This part hangs one gearmotor, with a wheel on its shaft, under the deck of a small robot car. Measure from the gearbox face and the shaft axis.

- Gearbox: 25 mm diameter, 23 mm long, behind the face; centring boss 7 mm across and 2.5 mm high; two M3 threads 17 mm apart, level with the axis.
- Deck: underside 20 mm above the axis. Its four 3.4 mm holes lie 7.5 and 21.5 mm behind the face, 8 mm to either side. M3 screws come from above and must go in with one tool.
- A coupler turns with the shaft from 4.2 mm in front of the face; motor screw heads are 1.65 mm high.
- Wheel load: 14.3 N upward, 28.5 mm in front of the face, with 11.4 N sideways 43 mm below the axis. Stall torque 0.93 N m.
- Dry use, on floors and grass.
- 12,000 a year.

The gearbox face is upright and the deck is level, so an angle joins them. With 12,000 a year it suits a progressive die, in 5052-H32 sheet.

Thickness is squeezed from two sides. The wheel bends the upright by 14.3 × 27.5 + 11.4 × 43 = 883 N mm. Across the three holes 11 mm of width is left, so 2 mm sheet sees 120 MPa, against a yield near 160; 1.5 mm would see 214. In front, 2 mm plus the screw heads makes 3.65 mm, which leaves 0.55 mm to the coupler.

One tool must do, so the foot carries its own threads. Plain sheet would give at most four turns of M3. Collars drawn 1.5 mm out of the foot make it 3.5 mm, or six full turns after a 0.4 mm lead-in.

A 7.2 mm hole centres the boss. The lower end is round, at the gearbox's own radius, so it hangs no lower.

The part in CadQuery (millimetres):

```python
"""Motor bracket. Angle with a round end; the gearbox bears on z = 0, and the foot with its four tapped collars lies toward +y."""

import cadquery as cq

AXLE_DROP = 20  # from the deck's underside
MOTOR_FACE_X = 72
M3 = 3
M3_CLEAR = 3.4
FOOT_X, FOOT_PITCH = 57.5, (14, 16)  # the four screws of a bracket
BRACKET_T, BRACKET_W = 2, 25
BRACKET_BEND_R, FOOT_L, FOOT_CORNER_R = 2, 27.5, 2  # the foot's length is from the gearbox face
PILOT_D = 7.2  # takes the gearbox boss
COLLAR_D, COLLAR_H = M3 + BRACKET_T, 1.5  # drawn out of the foot and tapped for the deck screws
MOUNT_PITCH = 17
LEAD_IN = 0.4


def grid(centres, pitch):
    return [(x + i * pitch[0] / 2, y + j * pitch[1] / 2) for x, y in centres for i in (-1, 1) for j in (-1, 1)]


FOOT_HOLES = grid([(MOTOR_FACE_X - FOOT_X, 0)], FOOT_PITCH)  # inward from the gearbox face, and across

outer_r = BRACKET_BEND_R + BRACKET_T
bend_y = AXLE_DROP - outer_r
foot_plane = cq.Workplane("ZX", origin=(0, AXLE_DROP, 0))
collars = [(-inward, across) for inward, across in FOOT_HOLES]

angle = (
    cq.Workplane("YZ")
    .moveTo(0, 0)
    .lineTo(bend_y, 0)
    .tangentArcPoint((AXLE_DROP - BRACKET_T, -BRACKET_BEND_R), relative=False)
    .lineTo(AXLE_DROP - BRACKET_T, -FOOT_L)
    .lineTo(AXLE_DROP, -FOOT_L)
    .lineTo(AXLE_DROP, -BRACKET_BEND_R)
    .tangentArcPoint((bend_y, BRACKET_T), relative=False)
    .lineTo(0, BRACKET_T)
    .close()
    .extrude(BRACKET_W / 2, both=True)
    .edges("|Y and <Z")
    .fillet(FOOT_CORNER_R)
)

bracket = (
    angle.union(cq.Workplane("XY").circle(BRACKET_W / 2).extrude(BRACKET_T))
    .faces(">Z")
    .workplane(origin=(0, 0, 0))
    .hole(PILOT_D)
    .faces(">Z")
    .workplane(origin=(0, 0, 0))
    .rarray(MOUNT_PITCH, 1, 2, 1)
    .hole(M3_CLEAR)
)

result = (
    bracket.union(foot_plane.pushPoints(collars).circle(COLLAR_D / 2).extrude(-(BRACKET_T + COLLAR_H)))
    .copyWorkplane(foot_plane)
    .pushPoints(collars)
    .cskHole(M3, M3 + 2 * LEAD_IN, 90)
)
```
